A loose coupling half must keep its valve lever locked; joining it to its mate must free the lever. One sliding piece does both, 10,000 a year.

x runs back from the mating face, along the piece's own axis. It passes a 3.0 mm hole in a steel ring, x 6.5 to 14.5, then a 4.5 mm bore to x 41. A spring, 4.2 mm outside, pushes it forward from the bore's end; it is 7.4 mm long at rest and may shorten to 4.7. On joining, a lug with 15° ramps sweeps across the front and holds everything behind x 6.0.

The lever's round hub cuts into the bore's side between x 23.9 and 32.1 and comes within 1.15 mm of the axis. Locked, it offers a flat notch, 2.2 mm from the axis, x 29.7 to 32.1. Forcing the lever pushes there with 1.2 kN sideways. Expect splashes of water-glycol.

The pin locks with a thick part and frees with a thin one. Its rear collar, 4.4 mm across, starts at x 30.1 and lies in the hub's notch. The bore backs it directly, so the 1.2 kN doesn't bend the pin.

The tip stands at x 3.3, so the lug pushes it back by 2.7 mm. After 2.0 mm the collar has passed the hub's edge at 32.1, which leaves 0.7 mm for wear and tolerance. The hub then faces a 2 mm waist, with 0.15 mm to spare.

A 4.1 mm collar behind the ring stops the pin at x 14.5. The tip is 2.9 mm in its 3.0 mm hole and rounded to 1.2 mm, so that the ramp slides over it. It stands out only 3.2 mm, which keeps it from jamming.

I turn it from 420 stainless, harden it, and grind the tip and the rear collar. 420 rusts more readily than 304, but it is only splashed.

CAD program (CadQuery, mm):

```python
"""Lock pin. Its rear collar locks the lever until a mating lug pushes the waist level with the hub."""

import cadquery as cq

FLANGE_X = 14.5
PLAY = 0.1  # off the shaft in the looser running fits
LUG_X = -6
PIN_D = 4.5
PIN_WAIST = 2
PIN_STROKE = 2.7
PIN_TIP_X = -LUG_X - PIN_STROKE
PIN_WAIST_X = (19.5, 30.1)
PIN_END_X = 33.6
TIP_D, TIP_R = 3, 1.2  # the guide hole in the ring, the pin's rounded end
PIN_STOP_D = 4.1
LOCK_PIN = [(PIN_TIP_X, TIP_D - PLAY), (FLANGE_X, TIP_D - PLAY), (FLANGE_X, PIN_STOP_D), (PIN_WAIST_X[0], PIN_STOP_D), (PIN_WAIST_X[0], PIN_WAIST),
            (PIN_WAIST_X[1], PIN_WAIST), (PIN_WAIST_X[1], PIN_D - PLAY), (PIN_END_X - 0.3, PIN_D - PLAY), (PIN_END_X, PIN_D - 0.7)]


def turned(outline):
    """The outline revolved about the x axis and closed along that axis."""
    points = [(x, d / 2) for x, d in outline]
    return (
        cq.Workplane("XY")
        .polyline([*points, (points[-1][0], 0), (points[0][0], 0)])
        .close()
        .revolve(360, (0, 0, 0), (1, 0, 0))
    )


pin = turned(LOCK_PIN).faces("<X").edges().fillet(TIP_R)

result = pin
```
